One low side panel of a storage cabinet guards a chain and must come off for service, by one person with a tool, while the rounded trims beside it and the main switch that stands out through it stay in place. From the panel's middle, the trims begin 585 mm to each side, the seams above and below are 500 mm apart, and four frame bosses with M5 threads end at the back of the sheet, 230 mm to each side and 100 mm up and down. The switch's case, 90 mm wide and 200 mm high, is centred 510 mm toward the front and 110 mm down, and just inside each trim, 578 to 584 mm from the middle, a post leg ends 12 mm behind the outer face; 120 a year.

The panel has to draw straight out past trims and switch, so everything that holds it is in its face: four 6.6 mm holes over the bosses. For M5 screws that leaves 0.8 mm all round for the welded bosses' scatter. Screws that need a tool make it a fixed guard.

It is a pan of 1 mm DC01, laser cut and folded, 1,167 x 499 mm. At 1,170 mm it would fill the room between the trims, and end flanges deep enough to pass the post legs would touch them. That would leave nothing for paint, folding and the welded frame's scatter, and the panel would jam. So it has 1.5 mm of room at each trim, and its end flanges are only 10 mm deep and end 2 mm in front of the post legs. The 15 mm flanges above and below reach deeper, and stop 22 mm short of the ends to clear the legs.

The opening for the switch is 94 x 204 mm, 2 mm wider than the case all round, with 8 mm corner radii. That is enough to lift the panel off over the case while little of the inside shows. It leaves 26.5 mm of sheet toward the trim and 37.5 mm below, so both folds stay whole.

The part in FreeCAD (millimetres):

```python
"""Switch panel. A service panel that comes off over the main switch."""

import math

import FreeCAD as App
import Part
from FreeCAD import Vector

DEPTH = 1340
HEIGHT = 4000
TRIM_R = 85
TRIM_GAP = 1.5  # room at each trim for paint, folding and the frame's scatter
SKIRT, PANEL_H, END_PANEL_H, SEAM = 100, 500, 450, 1
SKIN, END_FLANGE, EDGE_FLANGE, EDGE_SETBACK = 1, 10, 15, 22  # the end flanges stop 2 mm in front of the post legs
SKIN_BEND = 4  # the inside radius of the long folds, which open the seams a little
MID = DEPTH / 2
SEAMS = [SKIRT, *range(SKIRT + END_PANEL_H, HEIGHT, PANEL_H), HEIGHT]
MAIN_Y = 160
MAIN_Z = 690
MAIN_SWITCH = (90, 200, 110)
SKIN_SCREW_IN = 150
PLATE_T = 10
MAST_Y = 230


def grid(w, h):
    return [(x * w / 2, y * h / 2) for x in (-1, 1) for y in (-1, 1)]


def trough(width, depth, length, t, r):
    """A sheet folded up at both sides, running along y; r is the inside radius."""
    w, bend = width / 2, r + t

    def point(x, z):
        return Vector(x, -length / 2, z)

    def line(a, b):
        return Part.LineSegment(point(*a), point(*b)).toShape()

    def fold(side, radius):
        cx, d = side * (w - bend), radius * math.sqrt(0.5)
        return Part.Arc(
            point(cx + side * radius, bend),
            point(cx + side * d, bend - d),
            point(cx, bend - radius),
        ).toShape()

    wire = Part.Wire([
        line((-w, depth), (-w, bend)),
        fold(-1, bend),
        line((bend - w, 0), (w - bend, 0)),
        fold(1, bend),
        line((w, bend), (w, depth)),
        line((w, depth), (w - t, depth)),
        line((w - t, depth), (w - t, bend)),
        fold(1, r),
        line((w - bend, t), (bend - w, t)),
        fold(-1, r),
        line((t - w, bend), (t - w, depth)),
        line((t - w, depth), (-w, depth)),
    ])
    return Part.Face(wire).extrude(Vector(0, length, 0))


def panel(length, height):
    """A shallow pan, its face on z = 0."""
    x, y, bend = length / 2, height / 2, SKIN_BEND + SKIN
    face = Part.makeBox(length - 2 * bend, height - 2 * bend, SKIN, Vector(bend - x, bend - y, 0))
    edges = trough(height, EDGE_FLANGE, 2 * (x - EDGE_SETBACK), SKIN, SKIN_BEND)
    edges = edges.rotated(Vector(0, 0, 0), Vector(0, 0, 1), 90)
    ends = trough(length, END_FLANGE, 2 * (y - PLATE_T - 2), SKIN, SKIN_BEND)
    return face.multiFuse([edges, ends]).removeSplitter()


def service_screws(height):
    return grid(2 * MAST_Y, height - 2 * SKIN_SCREW_IN)


def removable_panel(height):
    """Held by four screws in its face, it draws out between the trims."""
    p = panel(DEPTH - 2 * (TRIM_R + TRIM_GAP), height - SEAM)
    for x, y in service_screws(height):
        p = p.cut(Part.makeCylinder(6.6 / 2, SKIN, Vector(x, y, 0)))
    return p


w, h = MAIN_SWITCH[0] + 4, MAIN_SWITCH[1] + 4
x, y = MAIN_Y - MID, MAIN_Z - (SEAMS[1] + SEAMS[2]) / 2
opening = Part.makeBox(w, h, SKIN, Vector(x - w / 2, y - h / 2, 0))
opening = opening.makeFillet(8, [e for e in opening.Edges if e.BoundBox.ZLength > SKIN / 2])

result = removable_panel(PANEL_H).cut(opening)
Part.show(result)
```
